- Gives a lead battery post a durable bolted contact. Datum: top of the post.
- Post: lead, with a blind bore 14.1 mm across and 24.5 mm deep, its mouth countersunk at 90 degrees to 15 mm across. The joint carries the current and the bolt's torque.
- Copper link on top: 8.4 mm hole, M8 bolt, 12 N m. The contact face must be 24 mm up.
- A plastic collar surrounds it. Its hole narrows from 20.4 to 20.3 mm between 13.5 and 17 mm up.
- Acid stands up to 38 mm below the datum and must never reach this part. None may climb to the bolt from below.
- Current: 106 A for an hour.
- 40,000 a year.

Lead creeps under a tight bolt, so thread and contact face are both in brass. Free-cutting C360 suits turning and tapping from bar at 40,000 a year.

The head is 20 mm across, passing the collar with 0.14 mm a side or more, and 24 mm high. Its M8 thread is 16 mm deep in a hole drilled to 21 mm. The hole is blind, so no acid can climb through to the bolt. The bolt's pull stays within the brass.

The shank is soldered in. It is 14 mm across and 24 mm long, leaving 0.05 mm a side for solder and 14 mm of height above the acid. Its soldered wall is about 900 mm² at a 7 mm radius, so 12 N m gives 12,000 / (900 x 7) = 1.9 MPa. A groove 3 mm wide and 1 mm deep holds a ring of solder that locks the shank lengthwise.

The model, in OpenSCAD:

```openscad
// Terminal insert.

$fn = 96;

TERMINAL_D = 20;
TERMINAL_CHAMFER = 0.5;
BOLT_D = 8;
BOLT_DEPTH = 16;
TAP_DRILL = 6.8;
DRILL_DEPTH = 21;
TERMINAL_H = 24;
SHANK_D = 14;
SHANK_L = 24;  // the brass ends well above the acid
KEY_START = 5;
KEY_W = 3;
KEY_DEPTH = 1;
SHOULDER_R = 0.4;
eps = 0.01;

// Half section of the head and shank, with the fillet under the head.
module body_profile() {
    polygon(concat(
        [
            [0, -SHANK_L],
            [SHANK_D / 2 - TERMINAL_CHAMFER, -SHANK_L],
            [SHANK_D / 2, -SHANK_L + TERMINAL_CHAMFER]
        ],
        [
            for (a = [180 : -7.5 : 90])
                [SHANK_D / 2 + SHOULDER_R + SHOULDER_R * cos(a),
                 -SHOULDER_R + SHOULDER_R * sin(a)]
        ],
        [
            [TERMINAL_D / 2, 0],
            [TERMINAL_D / 2, TERMINAL_H - TERMINAL_CHAMFER],
            [TERMINAL_D / 2 - TERMINAL_CHAMFER, TERMINAL_H],
            [0, TERMINAL_H]
        ]
    ));
}

// Tap drill, bolt hole and countersink, down from the top of the head.
module bolt_hole() {
    translate([0, 0, TERMINAL_H - DRILL_DEPTH])
        cylinder(h = DRILL_DEPTH + eps, d = TAP_DRILL);
    translate([0, 0, TERMINAL_H - BOLT_DEPTH])
        cylinder(h = BOLT_DEPTH + eps, d = BOLT_D);
    translate([0, 0, TERMINAL_H - TERMINAL_CHAMFER])
        cylinder(h = TERMINAL_CHAMFER + eps,
                 r1 = BOLT_D / 2,
                 r2 = BOLT_D / 2 + TERMINAL_CHAMFER + eps);
}

// Origin under the head, at the top of the post.
module terminal_insert() {
    difference() {
        rotate_extrude()
            difference() {
                body_profile();
                translate([SHANK_D / 2, -KEY_START])
                    square([2 * KEY_DEPTH, KEY_W], center = true);
            }
        bolt_hole();
    }
}

terminal_insert();
```
